A worm shaft needs a plain bearing at its free end. The ground steel journal is 2.47 mm across, and above the worm it enters a 4 mm bore in an aluminium head. The head is 2 mm thick at its thinnest. Below the head, the worm's shoulder, 5.4 mm across, stands 0.7 mm from the head's face. It should float by about 0.1 mm.

When the joint opens, the shoulder pushes toward the head with up to 150 N, and briefly 225 N; the sideways load is about 80 N. The shaft turns at up to 210 rpm in grease. On one side a gear sweeps past, 3.6 mm from the shaft's axis. The bearing is fitted from the worm's side and must stay put. Six go into each product, 600 a year.

Thrust and side load come at the same place, so one flanged bush takes both. Phosphor bronze runs well against ground steel in grease at this low speed, and a ball bearing would not fit the 4 mm bore.

The flange is 0.6 mm thick, which leaves 0.1 mm of float in the 0.7 mm gap. At 5.5 mm across it covers the whole shoulder and still clears the gear by 0.85 mm. The thrust area is π/4 × (5.4² − 2.5²) = 18 mm², so 150 N press with 8 MPa and 225 N with 12.5 MPa, which is modest for bronze.

The bore is turned to 2.5 mm, 0.03 mm over the journal. The body is 4.02 mm across for a press fit, with a 0.3 mm chamfer to start it, and 2 mm long, so it never stands out of the head. Its 0.02 mm of interference closes the bore by about 0.01 mm, which leaves the journal about 0.02 mm of clearance, enough to turn freely in grease. The working thrust pushes the flange against the head, so it cannot drive the bush out.

Bore and outside are turned in one chucking, which keeps them concentric.

The part in FreeCAD (millimetres):

```python
"""Head bush."""

import FreeCAD as App
import Part
from FreeCAD import Vector

HEAD_BUSH, HEAD_FLANGE = (2.5, 4), (5.5, 0.6)  # bore and outside; diameter and thickness
HEAD_Z = (4.4, 6.4)
PRESS = 0.02
LEAD_IN = 0.3


def turned(*corners):
    """A body of revolution about z through corners (r, z)."""
    points = [Vector(r, 0, z) for r, z in corners]
    half = Part.Face(Part.makePolygon(points + points[:1]))
    return half.revolve(Vector(0, 0, 0), Vector(0, 0, 1), 360)


def head_bush_corners():
    """Outside of the half section, from the end that enters the head."""
    r, (flange, thick), end = (HEAD_BUSH[1] + PRESS) / 2, HEAD_FLANGE, HEAD_Z[1] - HEAD_Z[0]
    return [(r - LEAD_IN, end), (r, end - LEAD_IN), (r, 0), (flange / 2, 0), (flange / 2, -thick)]


corners = head_bush_corners()
bush = turned((HEAD_BUSH[0] / 2, corners[0][1]), *corners, (HEAD_BUSH[0] / 2, corners[-1][1]))

result = bush
Part.show(result)
```
